In a tendon-driven robot finger this is the second of three links. Datum: its near joint; axes along x, link along z, palm side -y; mm.
- Near joint, 0 to 110°: the neighbour's fork is 5.8 wide inside. A 3 mm pin is held in this link by two sleeves, 7 x 2.4 with 8.5 x 0.5 flanges.
- Two 0.8 tendons at x ±1.15 pull on a radius of 6, up to 83 N. One ends in a knot, the other in an eye round a 3.2 sleeve on a 2.2 tapping screw.
- Far joint at z 28, 0 to 90°: tongue 10.8 wide, radius 6, pin 3 x 18 in two 6 x 2.5 bearings.
- Two crossed cords pass through, from radius 4.1 at x ±4.3 to radius 5 at x ±4.
- 5 N on the fingertip, 25.5 past the far joint.
- Stops about 3° past full flexion.
- At most 21 across; 400 a year.

Two pulley grooves, four rope passages and a fork in a 28 mm link suit sintering in PA12. Bores for sleeves and bearings are left small and reamed, as sintering alone is not accurate enough for a press fit.

The near end is a tongue 5.2 mm wide, which leaves 0.3 mm at each side, with both tendon grooves cut into its rim. The far end is a fork, 20 mm over its cheeks, with the bearings seated from outside. Between them the body is 17 mm round.

The ends slope on the palm side by half of each joint's stop angle, 56.5° and 46.5°. With a neighbour sloped alike, the faces meet at 113° and 93° and act as stops.

The tendon ends must be reachable with the joints pinned. The knot therefore lies in a pocket open to the back, and the eye in a 4.6 mm wide pocket in the face, where the screw is held in both walls.

CAD program (CadQuery, mm):

```python
"""Finger middle link."""

import math
import cadquery as cq

ROPE = 0.8
SINTER_STOCK = 0.1                                    # the knot's neck, the cords' ways and the screw's pilot hole are sintered, and drawn, this much under the drill that finishes them; the reamed seats are drawn finished, and sintered 0.6 smaller
GROOVE_W = 1.3
NECK_D = 1.2
KNOT_D = 2.8
LINK_D = 17
JOINT_W = 20
MIDDLE_L = 28
CHEEK_R = 6
TONGUE_R = 6.5
PIP_TONGUE = 2.6
DIP_TONGUE = 5.4
PLAY, RELIEF, TIGHT, LEAD = 0.3, 0.4, 0.03, 0.3       # side play, radial relief, interference of reamed press fits, lead-in
PIP_PITCH = 6
DIP_PITCH = 5
CORD_PITCH = 4.1
PIP_X = 1.15
CORD_X = 4.3
TIP_CORD_X = 4
CROSS_Y = -4.2
POCKET_W = 4.6
POCKET_Y = -1.2
SLEEVE_D = 3.2
CROSS_SEAT = 4.2
MIDDLE_CROSS = 12
PIN_SLEEVE = (7, 2.4)
PIN_SLEEVE_FLANGE = (8.5, 0.5)
BEARINGS = {"Digit": (6, 2.5)}                        # MR63 on m6 pins; their light press in the inner rings is drawn size on size
PINS = {"joint": 18}
PIP = 110
DIP = 90
OVERRUN = 3                                           # hard stops lie about this far past the ranges
SIDES = (-1, 1)


def polar(r, angle):
    return r * math.cos(math.radians(angle)), r * math.sin(math.radians(angle))


def tan(angle):
    return math.tan(math.radians(angle))


def rod(a, b, d):
    """A round bar of diameter d from a to b."""
    a, b = cq.Vector(a), cq.Vector(b)
    return cq.Workplane(cq.Plane(origin=a, normal=b - a)).circle(d / 2).extrude((b - a).Length)


def turned(side):
    """Revolves corners (x, radius), and their mirror image, about the X axis."""
    profile = [(-x, r) for x, r in side[::-1]] + side
    return cq.Workplane("XY").polyline(profile).close().revolve(360, (0, 0, 0), (1, 0, 0))


def on_pulley(x, r, angle):
    return cq.Vector(x, *polar(r, angle))


def groove(pitch, x, sector, rim):
    """A tendon's groove round the X axis, between the two angles of sector."""
    low = pitch - ROPE / 2
    return (
        cq.Workplane("XY")
        .polyline([(x - GROOVE_W / 2, low), (x + GROOVE_W / 2, low), (x + GROOVE_W / 2, rim), (x - GROOVE_W / 2, rim)])
        .close()
        .revolve(sector[1] - sector[0], (0, 0, 0), (1, 0, 0))
        .rotate((0, 0, 0), (1, 0, 0), sector[0])
    )


def bearing_seats(kind, face, outer):
    """Two ball bearings' seats from outside, their shoulders on the outer rings, and the pin's clearance between them."""
    d, width = BEARINGS[kind]
    r, inner = (d - TIGHT) / 2, outer - width
    return turned([(inner, d / 2 - 0.65), (inner, r), (face - LEAD, r), (face, r + LEAD), (face + 1, r + LEAD), (face + 1, 0)])


def sleeve_seats(half):
    """The bore for a pin's two sleeves, with the recesses for their flanges."""
    r, recess, floor = (PIN_SLEEVE[0] - TIGHT) / 2, PIN_SLEEVE_FLANGE[0] / 2 + 0.15, half - PIN_SLEEVE_FLANGE[1]
    return turned([(floor - 0.2, r), (floor, r + 0.2), (floor, recess), (half, recess), (half, 0)])


def tangent(point, centre, r, side):
    """The angle on a pulley at which a rope from point meets it."""
    u, v = point[0] - centre[0], point[1] - centre[1]
    return math.degrees(math.atan2(v, u) + side * math.acos(r / math.hypot(u, v)))


def end_faces(length, start, end, reach):
    """The room that a link may take: sloped in front by half of each joint's flexion, square behind as the stop."""
    slope = lambda flexion: reach * tan((flexion + OVERRUN) / 2)
    stop = reach * tan(OVERRUN / 3)
    low = [(-reach, slope(start)), (0, 0), (reach, stop)]
    high = [(reach, length - stop), (0, length), (-reach, length - slope(end))]
    return cq.Workplane("YZ").polyline(low + high).close().extrude(10, both=True)


length = MIDDLE_L
hand = 1                                              # the side on which the flexor runs

x = hand * PIP_X
cross_z = length - MIDDLE_CROSS

link = cq.Workplane("XY").circle(LINK_D / 2).extrude(length)
link = link.intersect(end_faces(length, PIP, DIP, 10))

# tongue
for s in SIDES:
    link = link.cut(rod((s * PIP_TONGUE, 0, 0), (s * 10, 0, 0), 2 * (CHEEK_R + RELIEF)))
link = link.union(cq.Workplane("YZ").circle(TONGUE_R).extrude(PIP_TONGUE, both=True))
link = link.cut(sleeve_seats(PIP_TONGUE))

# fork: two round cheeks with their bearings
inner = DIP_TONGUE + PLAY
fork = cq.Workplane("YZ", origin=(0, 0, length))
link = (
    link
    .union(fork.circle(CHEEK_R).extrude(JOINT_W / 2, both=True).edges("%CIRCLE").fillet(2.2))
    .cut(fork.circle(CHEEK_R + RELIEF).extrude(inner, both=True))
    .cut(bearing_seats("Digit", JOINT_W / 2, PINS["joint"] / 2).translate((0, 0, length)))
)

# where the middle joint's extensor leaves its pulley for the cross screw
extensor_angle = tangent((CROSS_Y, cross_z), (0, 0), PIP_PITCH, -1)
link = link.cut(groove(PIP_PITCH, x, (90, 330), TONGUE_R + 0.6))
link = link.cut(groove(PIP_PITCH, -x, (110, 388 + extensor_angle), TONGUE_R + 0.6))

# the extensor's way from its tangent on the pulley into the face pocket
leaves = on_pulley(-x, PIP_PITCH, extensor_angle)
toward = cq.Vector(-x, CROSS_Y, cross_z)
link = link.cut(rod(leaves + (toward - leaves).normalized() * 2.7, toward, 2))

# a pocket round the flexor's knot, where it is reached with the joints pinned
flexor_knot = cq.Vector(x, 6.6, PIP_PITCH)
link = link.cut(rod(flexor_knot - cq.Vector(0, KNOT_D / 2, 0), flexor_knot + cq.Vector(0, 3, 0), KNOT_D))

# clears the flexor at full flexion
link = link.cut(
    cq.Workplane("YZ", origin=(x - GROOVE_W / 2, 0, 0))
    .polyline([(2.6, PIP_PITCH), (2.6, 6.5), (-9, 11.4), (-9, PIP_PITCH)])
    .close()
    .extrude(GROOVE_W)
)
link = link.cut(rod((0, -6.6, 6.8), (0, -8.8, 13), 4.2))

# the long pocket in the link's face, with room for the tendon's eye round the cross screw's sleeve, and the screw's counterbore
link = (
    link
    .cut(
        cq.Workplane("XY", origin=(0, (POCKET_Y - 10) / 2, length - 16.5))
        .rect(POCKET_W, POCKET_Y + 10)
        .extrude(7)
    )
    .cut(rod((-POCKET_W / 2, CROSS_Y, cross_z), (POCKET_W / 2, CROSS_Y, cross_z), SLEEVE_D + 2 * ROPE + 0.4))
    .cut(rod((-CROSS_SEAT, CROSS_Y, cross_z), (-9, CROSS_Y, cross_z), 6))
)
link = link.cut(rod((0, -6.3, length - 11), (0, -6.3, length - 5), 2.2))

# start, end and diameter of straight holes
cord_angle = math.degrees(math.asin((CORD_PITCH + DIP_PITCH) / length))
(y0, z0), (y1, z1) = polar(CORD_PITCH, cord_angle), polar(DIP_PITCH, cord_angle)
cords = [((s * CORD_X, s * y0, z0), (s * TIP_CORD_X, -s * y1, length - z1), 1.5) for s in SIDES]   # the crossed coupling cords
# the cross screw cuts its thread in both walls of the pocket, and carries the tendon's pull in double shear
cross_pilot = ((-CROSS_SEAT, CROSS_Y, cross_z), (9, CROSS_Y, cross_z), 1.7)
middle_ways = [(flexor_knot, on_pulley(x, PIP_PITCH, 90), NECK_D), *cords, cross_pilot]
for a, b, d in middle_ways:
    link = link.cut(rod(a, b, d - SINTER_STOCK))

result = link
```
